The front of a 3.9 kg cleaning robot rests on one swivelling wheel, and this part holds that wheel and must help it over square door bars 12 mm high. From a datum on the floor under the swivel axis, a 5 mm steel stem with an 8 mm head, its upper face at 22 mm, hangs the part in a round well of 41 mm bore whose roof is at 27 mm; the wheel is 20 mm across and 11.6 mm wide, on a centred 3 mm pin, 16 mm long with 0.3 mm chamfers, 10 mm up and 6 mm behind the stem. Weight and a hand's push can put 90 N on the wheel; hair and grit are everywhere, and 60,000 are wanted a year.

A 12 mm bar is higher than the wheel's axle, so the wheel alone would jam against it. I therefore let the fork's cheeks reach forward as runners. They start 14 mm up, 17 mm ahead of the stem, and slope down at about 35° to just under 4 mm above the floor. They slide up the edge and leave the wheel only the last few millimetres to climb.

Nylon suits the sliding and knocks, and moulding gives the shape in one piece with two small slides for the axle holes. Each cheek is 2.4 mm thick at the top and, after draft, 2.1 mm at the pin. The pin ends short of their outer faces and, less its chamfers, bears on only 1.35 mm of each. At 90 N it presses on them with 90 / (2 × 3 × 1.35) = 11 MPa, still well below the 40 MPa or so at which damp nylon yields. The wheel has about 0.5 mm of play on either side.

Above the cheeks a dish 39 mm across nearly fills the well, so only a 1 mm gap is open to hair. The stem and pin are pressed into holes 0.04 mm undersize.

The model, in CadQuery:

```python
"""Caster fork. Origin on the floor under the stem. The cheeks reach forward as runners, which lift the wheel onto a threshold"""

import cadquery as cq

DRAFT = 1.0
TALL_DRAFT = 0.6
CASTER_TRAIL = 6
CASTER_D = 20
CASTER_ROOF = 27
STEM_D = 5
RUNNER_NOSE, RUNNER_HEEL, RUNNER_LOW = -17, -2, 3.5

axle = (CASTER_TRAIL, CASTER_D / 2)

# round roof with its skirt
fork = (
    cq.Workplane("XZ")
    .polyline([(0, 25), (19.2, 25), (19.5, 14), (17.8, 14), (17.5, 23), (0, 23)])
    .close()
    .revolve(360, (0, 0, 0), (0, 1, 0))
)
fork = fork.edges(">Z").fillet(3)
fork = fork.edges("%CIRCLE").filter(lambda e: abs(e.radius() - 17.5) < 0.01).fillet(1.3)

# stem bosses above and below the roof
upper_boss = cq.Workplane("XY", origin=(0, 0, 25)).circle(9 / 2).extrude(CASTER_ROOF - 25, taper=DRAFT)
lower_boss = cq.Workplane("XY", origin=(0, 0, 23.5)).circle(9 / 2).extrude(22 - 23.5, taper=DRAFT)

# cheeks: the side profile, cut to two walls that narrow downward
walls = (
    cq.Workplane("XY", origin=(0, 0, 24))
    .pushPoints([(-7.4, 0), (7.4, 0)])
    .rect(2.4, 40)
    .extrude(-24, taper=TALL_DRAFT)
)
cheeks = (
    cq.Workplane("YZ")
    .polyline([
        (RUNNER_NOSE + 1, 24),
        (RUNNER_NOSE, 22),
        (RUNNER_NOSE, 14),
        (RUNNER_HEEL, RUNNER_LOW),
        (axle[0] + 4.5, 6.5),
        (14, 24),
    ])
    .close()
    .extrude(9, both=True)
    .edges("|X")
    .filter(lambda e: e.Center().z < 7)
    .fillet(2.5)
    .intersect(walls)
)

fork = fork.union(upper_boss).union(lower_boss).union(cheeks)

# stem and axle holes
stem_hole = cq.Workplane("XY", origin=(0, 0, 21)).circle((STEM_D - 0.04) / 2).extrude(CASTER_ROOF - 21)
axle_hole = cq.Workplane("YZ").center(*axle).circle(2.96 / 2).extrude(10, both=True)

result = fork.cut(stem_hole).cut(axle_hole)
```
